Design the upper bumper of a quadcopter's propeller guard. It sits on four posts, 5 mm in diameter with M2.5 threads in their ends, whose axes lie at radius 91 mm from the motor axis and 41.5° apart. The blade tips sweep a radius of 63.4 mm just below it, and when struck it may move inward by 19 mm. A wall bump at 1 m/s pushes inward with up to 58 N, at worst midway between two posts. The screw heads on top are 4.7 mm across. It must be light, have no corner that catches a net, and be cheap to replace; the aircraft take 800 a year.

The posts decide most of this shape. An arc 7 mm wide on their circle covers each 5 mm post and its 4.7 mm screw head, and leaves 2.15 mm beside each 2.7 mm hole. Its inner edge is at 87.5 mm, 24 mm from the blade tips, so 5 mm remains at the full 19 mm of movement.

Midway between posts the span is 64.5 mm. With its ends held, 58 N gives 58 × 64.5 / 8 = 470 N·mm. In the plane of 1.6 mm sheet that is under 40 MPa, even at a hole. Woven glass-epoxy bears some 415, so the rail itself has ample strength inward; it is much weaker across its thickness.

The arc stops at the outer posts. There it ends in 8 mm discs, which give the last holes 2.65 mm of material all round and leave no corner to catch a net. It is routed from flat sheet, with no tooling to pay for in a spare.

The part in build123d (millimetres):

```python
"""Guard rail."""

import math
from build123d import *

PLATE_T = 1.6  # stock glass-epoxy sheet
GUARD_T = RAIL_T = PLATE_T
M25_CLEAR = 2.7
GUARD_R = 91
GUARD_STEP = 41.5
RAIL_W = 7
RAIL_END_D = 8
GUARD_CORNER_R = 1.6
GUARD_ANGLES = [GUARD_STEP * k for k in (-1.5, -0.5, 0.5, 1.5)]


def polar(radius, angle):
    return radius * math.cos(math.radians(angle)), radius * math.sin(math.radians(angle))


def rounded(corners):
    """A face through corners of x, y and radius."""
    if sum(a[0] * b[1] - b[0] * a[1] for a, b in zip(corners, corners[1:] + corners[:1])) < 0:
        corners = corners[::-1]
    with BuildSketch() as face:
        Polygon(*[corner[:2] for corner in corners], align=None)
        for x, y, radius in corners:
            if radius:
                fillet(face.vertices().sort_by_distance((x, y, 0))[0], radius)
    return face.sketch


def guard_sector():
    with BuildSketch() as face:
        Circle(GUARD_R + RAIL_W / 2)
        add(rounded([(0, 0, 0), *[(*polar(2 * GUARD_R, angle), 0) for angle in GUARD_ANGLES]]), mode=Mode.INTERSECT)
    return face.sketch


with BuildPart() as rail:
    with BuildSketch() as face:
        add(guard_sector())
        Circle(GUARD_R - RAIL_W / 2, mode=Mode.SUBTRACT)
        with Locations(polar(GUARD_R, GUARD_ANGLES[0]), polar(GUARD_R, GUARD_ANGLES[-1])):
            Circle(RAIL_END_D / 2)
        fillet([v for v in face.vertices() if abs(abs(math.hypot(v.X, v.Y) - GUARD_R) - RAIL_W / 2) < 1e-3 and abs(v.Y) > 1], 2 * GUARD_CORNER_R)
        with Locations(*[polar(GUARD_R, angle) for angle in GUARD_ANGLES]):
            Circle(M25_CLEAR / 2, mode=Mode.SUBTRACT)
    extrude(amount=RAIL_T)

result = rail.part
```
